- Side plate of a foot that hooks an airplane to a rough wall. Two stand either side of five sliding toes.
- Datum: X along the leg, Y away from the wall, from the rear end of the foot's wooden adapter. Sizes in mm.
- The adapter fills X 0 to 21, Y -5 to 5, and is glued between the plates.
- A spacer block lies between them at the front, about X 36 to 54, Y 10 to 22.5.
- Five pins of 1.5 cross the foot at (24.5, -2.5), (36, 4), (49, 3), (45, 14.5) and (49.5, 17.5). The first three must pull out by hand.
- The hook points stand at (51.4, -7.8), or (52.9, -5.5) with the toes lifted. The wall passes through them, 10 to 32° from the leg, and only hooks may touch it.
- Pull: 8.5 N a foot along X, which may all come through the pin at (36, 4).
- Make 20 a year. The foot should stay narrow and light.

Two plates share the foot's pull, but if an outermost toe takes it all, the plate beside it carries nearly the full 8.5 N. In a 0.5 mm sheet the loaded pin then bears with at most 8.5 / (1.5 × 0.5) = 11 MPa, far below what PET stands, so the thinnest handy sheet will do and adds only 1 mm to the foot's width. Laser cutting gives the outline and all holes in one setting, which keeps the pins of both plates in line.

A tongue from X 2, 7.6 mm high at its root, lies on the adapter with about 150 mm² of glue: at most 0.06 MPa. The plate widens forward to take the pins, and rises to Y 22.5 to cover the spacer block.

The sole edge climbs toward the front and ends at (55, -1.5). With the toes lifted and the wall at 32°, that corner still stays about 2 mm off the wall.

The pin holes are 1.6 mm, so the pins slide out. Two 1 mm holes lie beside the front toe pin. One outline serves either side.

CAD program (build123d, mm):

```python
"""Foot cheek."""

from build123d import *

adapter_l = 21
cheek_t = 0.5
pin_hole = 1.6
pivot_pin, stop_pin, anchor_pin, block_pin = (24.5, -2.5), (49, 3), (45, 14.5), (49.5, 17.5)
guide_pin = (36, 4)
sight_holes = [(46.3, 3.5), (52, 3)]
Z = Vector(0, 0, 1)


def outline(corners):
    with BuildSketch() as sketch:
        Polygon(*[c[:2] for c in corners], align=None)
        for x, y, radius in (c for c in corners if len(c) == 3):
            fillet(sketch.vertices().sort_by_distance((x, y, 0))[0], radius)
    return sketch.sketch


cheek_head = [(23, -5.6, 6), (55, -1.5, 2), (53.5, 21.5, 2), (42, 22.5, 3), (34, 7, 14)]

with BuildPart() as cheek:
    extrude(outline([(2, -3.8, 2), *cheek_head, (adapter_l - 3, 3.8), (2, 3.8, 2)]), cheek_t, dir=Z)
    with Locations(pivot_pin, guide_pin, stop_pin, anchor_pin, block_pin):
        Hole(pin_hole / 2)
    with Locations(sight_holes):
        Hole(0.5)

result = cheek.part
```
